An optical encoder at the rear of a motor reads a glass disc on the shaft. This part carries its circuit board over the disc and keeps dust and grease from the disc's edge. Heights are from the motor's mounting pads; angles as seen from the board's side.

- Motor: pilot 24 mm across and 2 mm high, round the shaft. Three M3 threads on a 55 mm circle at 90, 210 and 330 degrees, for 20 mm screws that also hold the board.
- Disc: 40 mm across, with its read face at 10 mm.
- Board: 64 mm across, 1.6 mm thick. Its read heads hang 1.6 mm below it and must run 2 mm from the disc. Two 2.1 mm locating holes on a 57 mm circle at 0 and 150 degrees.
- Room: 66 mm across.
- Air at about 90 °C.
- 20,000 a year.

The reading gap depends on this part's height, so it must keep its shape at 90 °C. PPS with 40% glass does, and moulding forms all its details in one shot.

It is a cup, 64 mm across like the board, with a wall, 2 mm thick at the floor, that shuts the disc in. The height adds up from the disc: 10 mm to its face, 2 mm of gap and 1.6 mm of head make 13.6 mm.

The floor has a 24.1 mm hole that centres the cup on the pilot, with a small lead-in. Three posts, 7.6 mm across at the top, support the board. The screws pass through them, so they clamp board and base straight onto the pads and do not bend the floor.

Two pegs of 1.95 mm locate the board in its 2.1 mm holes. They stand on ribs along the wall and are spaced at 150 degrees, so the board fits one way only. Walls and posts have one degree of draft.

CAD program (OpenSCAD, mm):

```openscad
// Encoder base. A cup that shuts in the disc. It sits on the motor's pilot, carries the board on three posts and locates it by two pegs.

$fn = 96;

DRAFT = 1;
LEAD_IN = 0.5;
PAD_PCD = 55;
PAD_ANGLE = 90;
CENTRE_D = 24;
BASE_D = 64;
BASE_H = 13.6;
BASE_WALL = 2;
BASE_LEAD_IN = 0.3;
BASE_FILLET = 1;
BOARD_PEG_PCD = 57;
BOARD_PEG_ANGLES = [0, 150];
BOARD_PEG_D = 2;
BOARD_PEG_H = 2.4;
CLEAR_M3 = 3.4;
POST_D = 7.6;
PEG_RIB_W = 2.8;
PEG_RIB_L = PEG_RIB_W + 1.4;
PEG_RIB_R = 1;
eps = 0.01;

function slope(length, degrees) = length * tan(degrees);

r = BASE_D / 2;
lean = slope(BASE_H, DRAFT);
peg = BOARD_PEG_D / 2 - 0.025;

// An arc about c, from angle a to angle b.
function arc(c, radius, a, b, steps = 16) =
    [for (i = [0:steps]) let (t = a + (b - a) * i / steps) c + radius * [cos(t), sin(t)]];

module at_screws() {
    for (k = [0:2])
        rotate(PAD_ANGLE + 120 * k)
            translate([PAD_PCD / 2, 0, 0])
                children();
}

module cup() {
    wall_angle = atan(lean / (BASE_H - BASE_WALL));
    fillet_centre = [r - BASE_WALL - BASE_FILLET / tan((90 + wall_angle) / 2),
                     BASE_WALL + BASE_FILLET];
    rotate_extrude($fn = 192)
        polygon(concat(
            [[CENTRE_D / 2 + 0.05 + BASE_LEAD_IN, 0],
             [r, 0],
             [r - lean, BASE_H],
             [r - BASE_WALL + lean, BASE_H]],
            arc(fillet_centre, BASE_FILLET, -wall_angle, -90),
            [[CENTRE_D / 2 + 0.08, BASE_WALL],
             [CENTRE_D / 2 + 0.05, BASE_LEAD_IN]]
        ));
}

module screw_hole() {
    translate([0, 0, -eps])
        cylinder(h = BASE_H + 2 * eps,
                 r1 = CLEAR_M3 / 2 + lean + slope(eps, DRAFT),
                 r2 = CLEAR_M3 / 2 - slope(eps, DRAFT));
}

module peg_rib() {
    hull()
        for (x = [-1, 1], y = [-1, 1])
            translate([x * (PEG_RIB_L / 2 - PEG_RIB_R), y * (PEG_RIB_W / 2 - PEG_RIB_R), 0])
                cylinder(h = BASE_H, r1 = PEG_RIB_R, r2 = PEG_RIB_R - lean);
}

module board_peg() {
    rotate_extrude()
        polygon([[0, -eps],
                 [peg, -eps],
                 [peg, BOARD_PEG_H - LEAD_IN],
                 [peg - 0.3, BOARD_PEG_H],
                 [0, BOARD_PEG_H]]);
}

difference() {
    union() {
        cup();
        at_screws() cylinder(h = BASE_H, r1 = POST_D / 2 + lean, r2 = POST_D / 2);
        for (angle = BOARD_PEG_ANGLES)
            rotate(angle) {
                translate([BOARD_PEG_PCD / 2 + 0.7, 0, 0]) peg_rib();
                translate([BOARD_PEG_PCD / 2, 0, BASE_H]) board_peg();
            }
    }
    at_screws() screw_hole();
}
```
